First piece of a robot's torch mount: it joins the tool flange to a link that carries crash sensor and torch. Origin on the flange's axis, at the face of the insulating disc it rests on; depth runs away from the robot.

- Four M6 screws on a 40 mm circle at 45°, in insulating bushes 8 mm outside.
- A 25 mm spigot stands out 3 mm; a 6 mm pin at x 20 stands out 4 mm.
- The link is a plate whose side lies at y 6. M6 screws come through it at x 57, depth 9.5 and x 44, depth 17.5; 3 mm pins at x 50.5, depth 13.5 and x 64, depth 5.
- Carries 1.2 kg, centred 130 mm from the axis, at 3 g. The sensor gives way in a crash.
- A refitted torch must keep its point.
- 400 a year.

The link stands square to the flange, so the bracket is a plate with an upright lug. Milling both from one block of 6061-T6 avoids a joint that could shift.

The plate is 7 mm thick and 60 mm across the flange. It has a 25 H7 seat 3 mm deep for the spigot and a reamed 6 mm hole for the pin, which fix centre and angle. The screw holes are 8.2 mm, so only the bushes touch.

The lug is 11 mm thick, 32 mm long and 26 mm deep, with its face at y 6. It holds two M6 threads and two 3 mm pin holes.

The weak place is the neck where the plate meets the lug, about 11 × 7 mm. At 3 g the load is 35 N × 0.094 m = 3.3 N m, which gives 37 MPa, far below yield. It would bend at roughly 25 N m, but a sideways knock on the torch twists it, and in twist it yields at roughly 0.233 × 11 × 7² mm³ × 159 MPa = 20 N m. The crash sensor must release before the neck sees 20 N m.

The part in build123d (millimetres):

```python
"""Torch bracket.

The origin is the robot's wrist centre, on the flange's axis, and z points back toward the robot:
the face on the insulating disc is z = -111.5, and a depth d from it is z = -111.5 - d.
"""

import math
from collections import namedtuple
from build123d import *

WRIST_LENGTH = 110  # wrist centre to the tool face
LEAD_IN = 0.5
PITCH = {3: 0.5, 4: 0.7, 5: 0.8, 6: 1, 8: 1.25, 10: 1.5, 12: 1.75, 16: 2}
DRILL_POINT = 140
X, Y, Z = Vector(1, 0, 0), Vector(0, 1, 0), Vector(0, 0, 1)


def polar(r, angle):
    return r * math.cos(math.radians(angle)), r * math.sin(math.radians(angle))


def level(z):
    return Plane.XY.offset(z)


def tangent_path(circles, inset=0):
    """Lines and arcs anticlockwise round circles (u, v, r); a negative r is a hollow. Gives (start, middle, end, centre, r) of each arc."""
    rings = [(complex(u, v), r - inset) for u, v, r in circles]
    normals = []
    for (a, ra), (b, rb) in zip(rings, rings[1:] + rings[:1]):
        sine = (ra - rb) / abs(b - a)
        normals.append((b - a) / abs(b - a) * complex(sine, -math.sqrt(1 - sine * sine)))
    arcs = []
    for (c, r), arrive, leave in zip(rings, normals[-1:] + normals, normals):
        turn = leave / arrive
        sweep = math.copysign(math.atan2(turn.imag, turn.real) * math.copysign(1, r) % math.tau, r)
        middle = arrive * complex(math.cos(sweep / 2), math.sin(sweep / 2))
        arcs.append(tuple((p.real, p.imag) for p in (c + r * arrive, c + r * middle, c + r * leave, c)) + (r,))
    return arcs


def outline(plane, circles, inset=0):
    arcs, edges = tangent_path(circles, inset), []
    for arc, following in zip(arcs, arcs[1:] + arcs[:1]):
        edges += [Edge.make_three_point_arc(*arc[:3]), Edge.make_line(arc[2], following[0])]
    return plane * Face(Wire(edges))


def corners(u0, u1, v0, v1, r):
    return [(u0 + r, v0 + r, r), (u1 - r, v0 + r, r), (u1 - r, v1 - r, r), (u0 + r, v1 - r, r)]


def polygon(plane, points):
    return plane * Face(Wire.make_polygon(points))


def half_section(outer, inner=None):
    """The face to revolve about z, from profiles of (diameter, z) that both run upward."""
    inner = inner or [(0, outer[0][1]), (0, outer[-1][1])]
    return polygon(Plane.XZ, [(d / 2, z) for d, z in [*outer, *inner[::-1]]])


def spot(point, out):
    """A place on a face, with z pointing out of it."""
    out = Vector(out).normalized()
    return Location(Plane(point, x_dir=Y.cross(out) if abs(out.Y) < 0.99 else X - out * out.X, z_dir=out))


def ring(centre, out, circle, count, start=0):
    """A bolt circle about the line through centre along x, y or z."""
    u, v = (Y, Z) if abs(out.X) else (X, Z) if abs(out.Y) else (X, Y)
    return [spot(Vector(centre) + u * a + v * b, out) for a, b in (polar(circle / 2, start + 360 * k / count) for k in range(count))]


def lifted(spots, height):
    return [s * Pos(0, 0, height) for s in spots]


Holes = namedtuple("Holes", "name spots kind d depth thread pitch recess point", defaults=(0, 0, None, DRILL_POINT))


def tapped(name, spots, d, length, through=False, pitch=None):
    pitch = pitch or PITCH[d]
    return Holes(name, spots, "tap", d, length if through else length + 2.5 * pitch, length + 3 * pitch if through else length, pitch)


def hole_shape(hole):
    if hole.kind == "tap" and hole.thread < hole.depth:
        core = round(hole.d - hole.pitch + 0.001, 1)
        point = core / 2 / math.tan(math.radians(hole.point / 2))
        profile = [(0, -hole.depth - point), (core, -hole.depth), (core, -hole.thread), (hole.d, -hole.thread), (hole.d, 1), (0, 1)]
    elif hole.kind == "ream":
        profile = [(0, -hole.depth), (hole.d, -hole.depth), (hole.d, 1), (0, 1)]
    elif hole.kind == "blind":
        point = hole.d / 2 / math.tan(math.radians(hole.point / 2))
        profile = [(0, -hole.depth - point), (hole.d, -hole.depth), (hole.d, 1), (0, 1)]
    elif hole.recess:
        wide, sunk = hole.recess
        profile = [(0, -hole.depth - 1), (hole.d, -hole.depth - 1), (hole.d, -sunk), (wide, -sunk), (wide, 1), (0, 1)]
    else:
        profile = [(0, -hole.depth - 1), (hole.d, -hole.depth - 1), (hole.d, 1), (0, 1)]
    return Solid.revolve(polygon(Plane.XZ, [(d / 2, z) for d, z in profile]), 360, Axis.Z)


def hole_pattern(holes):
    """All holes of a piece, to subtract from it."""
    return [s * shape for hole in holes for shape in [hole_shape(hole)] for s in hole.spots]


Seat = namedtuple("Seat", "name at d depth fit cored", defaults=(False, 0))  # a machined round face or bore; cored: the hole that is there before


def seat_pattern(seats):
    """Spot faces and bores, to subtract; a fit has a lead-in."""
    shapes = []
    for seat in seats:
        mouth = [(seat.d, -LEAD_IN), (seat.d + 2 * LEAD_IN, 0), (seat.d + 2 * LEAD_IN, 0.01)] if seat.fit else [(seat.d, 0.01)]
        shapes.append(seat.at * Solid.revolve(half_section([(seat.d, -seat.depth), *mouth]), 360, Axis.Z))
    return shapes


FLANGE_D = 60
FLANGE_CIRCLE = 40
FLANGE_RECESS = 25
FLANGE_PIN = 6
TOOL_SCREWS = ring((0, 0, WRIST_LENGTH), Z, FLANGE_CIRCLE, 4, 45)
INSULATOR_THICK, BRACKET_THICK = 1.5, 7
BUSH_D = 8
MOUNT_TOP = -WRIST_LENGTH - INSULATOR_THICK
PIVOT, PIVOT_LOCK, MOUNT_LUG, LINK_THICK = (57, -121), (44, -129), (6, 17), 12
MOUNT_HEIGHT = 26
SPIGOT_SEAT = 3
SPRING_PIN = 3
LINK_PINS = [spot((x, LINK_THICK / 2, z), Y) for x, z in ((50.5, -125), (64, -116.5))]
MOUNT_SCREWS = [spot((s.position.X, s.position.Y, MOUNT_TOP - BRACKET_THICK), -Z) for s in TOOL_SCREWS]
PIVOT_SCREWS = [spot((x, -LINK_THICK / 2, z), -Y) for x, z in (PIVOT, PIVOT_LOCK)]
MOUNT_HOLES = [Holes("bushes", MOUNT_SCREWS, "drill", BUSH_D + 0.2, BRACKET_THICK),
               Holes("pin", [spot((FLANGE_CIRCLE / 2, 0, MOUNT_TOP), Z)], "ream", FLANGE_PIN, 4.5),
               tapped("link", lifted(PIVOT_SCREWS, -LINK_THICK), 6, MOUNT_LUG[1] - MOUNT_LUG[0], True),
               Holes("spring pins", lifted(LINK_PINS, MOUNT_LUG[1] - MOUNT_LUG[0]), "drill", SPRING_PIN, MOUNT_LUG[1] - MOUNT_LUG[0])]
MOUNT_SEATS = [Seat("seat of the spigot", Pos(0, 0, MOUNT_TOP), FLANGE_RECESS, SPIGOT_SEAT, True)]
MOUNT_OUTLINE = [(0, 0, FLANGE_D / 2), (37, 0, -6), (66, MOUNT_LUG[0] + 2, 2), (66, MOUNT_LUG[1] - 2, 2), (31, MOUNT_LUG[1] + 6, -6)]
MOUNT_LUG_OUTLINE = corners(36, 68, *MOUNT_LUG, 2)

with BuildPart() as bracket:
    extrude(outline(level(MOUNT_TOP), MOUNT_OUTLINE), BRACKET_THICK, dir=-Z)
    extrude(outline(level(MOUNT_TOP), MOUNT_LUG_OUTLINE), MOUNT_HEIGHT, dir=-Z)
    add(seat_pattern(MOUNT_SEATS), mode=Mode.SUBTRACT)
    add(hole_pattern(MOUNT_HOLES), mode=Mode.SUBTRACT)

result = bracket.part
```
